Through this cover, users of a benchtop concentrator watch samples spin in a vacuum bowl heated to as much as 65 °C; it bears 0.101 MPa with a factor of 4, meets ethanol vapour and opens to 105° with 10 N at most. From the point of its underside on the bowl's axis, z up and y rearward, it spans a 254 mm bowl and lands on a flat deck with a 267 mm O-ring groove; two 5 × 30 mm pins join it to upright hinge slots at x ±98.5 to ±108.5, y 153, z 7.5; it carries a 7 × 10 mm magnet from z 0 up at (104, −107), capped by a 7 × 5 mm stud whose upper 2 mm are a 9 mm head, and a second such stud at (−34, −62). The shell around it is 285 mm square inside, notched down to z −3 over 132 mm in front and 199 mm behind, and rubber strips at y 148.5, z −19 to −9 stop the open lid. Yearly need: 1,500.

Clear cast acrylic, routed from 15 mm sheet, lets users see in and carries the vacuum. As a plate resting on the bowl's edge it sees 1.25 × 0.101 × (127/15)² = 9 MPa, against about 70 cold. A 10 mm sheet would see 20 MPa, a factor of only 3.4. Strength when warm and long exposure to ethanol are to be tested.

Nothing pierces the lid inside the seal. The stud at 71 mm radius stands in a blind pocket that leaves 9.9 mm, where 7.4 MPa becomes about 7.4 × (15/9.9)² = 17 MPa. The magnet's hole goes through, but lies outside the O-ring.

The front grip is undercut 7 mm deep and 6 mm high for fingertips. Once vented, lifting there takes 14.4 N × 142/295 = 7 N. The rear tongue holds the pins at half thickness. Its end is cut to a 6 mm lip that meets the strips at 105°; at full thickness it would reach almost 9 mm further, into the shell.

The part in OpenSCAD (millimetres):

```openscad
// Lid.

$fn = 96;
eps = 0.01;

LID_SWITCH_AT = [104, -107];
LID_W = 278;
LID_FRONT = -134;
LID_REAR = 136;
LID_T = 15;
LID_R = 13;
LID_NOOK = 4;
LID_BREAK = 0.5;
GRIP_W = 122;
GRIP_END = -145;
GRIP_REBATE = [7, 6];
TONGUE_W = 196;
TONGUE_END = 176;
TONGUE_REBATE = [13, 9];
REBATE_R = 2;
PIVOT_Y = 153;
PIVOT_Z = LID_T / 2;
PIN_D = 5;
PIN_IN = 21.5;
STUDS = [LID_SWITCH_AT, [-34, -62]];  // one caps the magnet, the other stands in a blind pocket
STUD_D = 7;
STUD_L = 5;
STUD_HEAD = [9, 2];
GLUE = 0.1;

module rod(d, z0, z1) {
    translate([0, 0, z0])
        cylinder(d = d, h = z1 - z0);
}

// Corners [x, y, radius] of the lid, anticlockwise from its grip.
half = [
    [GRIP_W / 2, GRIP_END, 2],
    [GRIP_W / 2, LID_FRONT, LID_NOOK],
    [LID_W / 2, LID_FRONT, LID_R],
    [LID_W / 2, LID_REAR, LID_R],
    [TONGUE_W / 2, LID_REAR, LID_NOOK],
    [TONGUE_W / 2, TONGUE_END, 2]
];
lid_outline = concat(half, [for (i = [len(half) - 1 : -1 : 0]) [-half[i][0], half[i][1], half[i][2]]]);

function xy(p) = [p[0], p[1]];
function unit(v) = v / norm(v);

// Arc round the square corner p between corners a and b, moved inwards by inset.
function corner_arc(a, p, b, inset) =
    let (
        u = unit(xy(a) - xy(p)),
        v = unit(xy(b) - xy(p)),
        centre = xy(p) + p[2] * (u + v),
        r = p[2] - sign(cross(-u, v)) * inset,
        steps = $fn / 4
    )
    [for (k = [0 : steps]) centre - r * (cos(90 * k / steps) * v + sin(90 * k / steps) * u)];

// The rounded outline at height z, moved inwards by inset.
function ring(corners, z, inset = 0) =
    let (n = len(corners))
    [for (i = [0 : n - 1])
        for (q = corner_arc(corners[(i + n - 1) % n], corners[i], corners[(i + 1) % n], inset))
            [q[0], q[1], z]];

// Plate with its upper edge chamfered.
module plate() {
    rings = [
        ring(lid_outline, 0),
        ring(lid_outline, LID_T - LID_BREAK),
        ring(lid_outline, LID_T, LID_BREAK)
    ];
    n = len(rings[0]);
    polyhedron(
        points = [for (level = rings) each level],
        faces = concat(
            [[for (i = [0 : n - 1]) i]],
            [for (k = [0, 1], i = [0 : n - 1])
                let (a = k * n + i, b = k * n + (i + 1) % n)
                each [[a, a + n, b + n], [a, b + n, b]]],
            [[for (i = [n - 1 : -1 : 0]) 2 * n + i]]
        )
    );
}

module rebate(end, size) {
    rotate([90, 0, 90])
        linear_extrude(LID_W, center = true)
            translate([end, 0])
                offset(r = REBATE_R)
                    square(2 * size - 2 * [REBATE_R, REBATE_R], center = true);
}

module stud_hole(depth) {
    rod(STUD_D + GLUE, LID_T - depth, LID_T + eps);
    rod(STUD_HEAD[0] + GLUE, LID_T - STUD_HEAD[1], LID_T + eps);
}

difference() {
    plate();

    rebate(GRIP_END, GRIP_REBATE);
    rebate(TONGUE_END, TONGUE_REBATE);

    // inside the seal nothing pierces the lid
    translate(STUDS[0]) stud_hole(LID_T + eps);
    translate(STUDS[1]) stud_hole(STUD_L + GLUE);

    for (i = [1, -1])
        translate([i * TONGUE_W / 2, PIVOT_Y, PIVOT_Z])
            rotate([0, i * 90, 0])
                rod(PIN_D + GLUE, -PIN_IN, eps);
}
```
